Thin braided lines, 0.3 mm across, bend and straighten the fingers of a powered glove. Wherever a line changes direction it runs through one of these, fixed to a printed part or to cloth. The line pulls 5.3 N in lasting use and 16 N when its drive stalls, and may then push the sleeve sideways with 27 N. It slides up to 60 mm in each movement, back and forth through every session, and must neither fray nor cut into its guide. The smallest carrier offers a seat 4 mm wide and 6.5 mm long. Lines are threaded by hand. A year's gloves take 270.

Wear happens where the line turns over the edge of a mouth. On a 1 mm radius, a stall presses it on with 16 / (1 × 0.3) = 53 MPa. I don't trust a printed plastic edge under a sliding braid at that pressure, so this is brass, tumbled smooth and nickel-plated.

It is sawn from 3 mm bar into 6 mm lengths, which fit the smallest seat, and drilled 1.2 mm. That is four times the line's thickness, easy to thread by hand. Each mouth is then rounded with a 1 mm radius, 0.95 mm deep, and opens to about 2.6 mm. The line so leaves at an angle without meeting a corner, and a narrow flat rim remains at the end. Both ends are alike, so a sleeve can't be fitted the wrong way round.

The model, in CadQuery:

```python
"""Guide sleeve."""

import math
import cadquery as cq

SLEEVE_D, SLEEVE_BORE, SLEEVE_L = 3, 1.2, 6
SLEEVE_MOUTH_R, SLEEVE_MOUTH = 1, 0.95  # radius and depth of the trumpet at each end, over which the line turns

bore, end = SLEEVE_BORE / 2, SLEEVE_L / 2
lip = bore + SLEEVE_MOUTH_R - math.sqrt(SLEEVE_MOUTH_R ** 2 - SLEEVE_MOUTH ** 2)

# point halfway along the trumpet's arc
half = math.asin(SLEEVE_MOUTH / SLEEVE_MOUTH_R) / 2
mid_x = bore + SLEEVE_MOUTH_R * (1 - math.cos(half))
mid_z = end - SLEEVE_MOUTH + SLEEVE_MOUTH_R * math.sin(half)

sleeve = (
    cq.Workplane("XZ")
    .moveTo(lip, end)
    .lineTo(SLEEVE_D / 2, end)
    .lineTo(SLEEVE_D / 2, -end)
    .lineTo(lip, -end)
    .threePointArc((mid_x, -mid_z), (bore, SLEEVE_MOUTH - end))
    .lineTo(bore, end - SLEEVE_MOUTH)
    .threePointArc((mid_x, mid_z), (lip, end))
    .close()
    .revolve(360, (0, 0), (0, 1))
)

result = sleeve
```
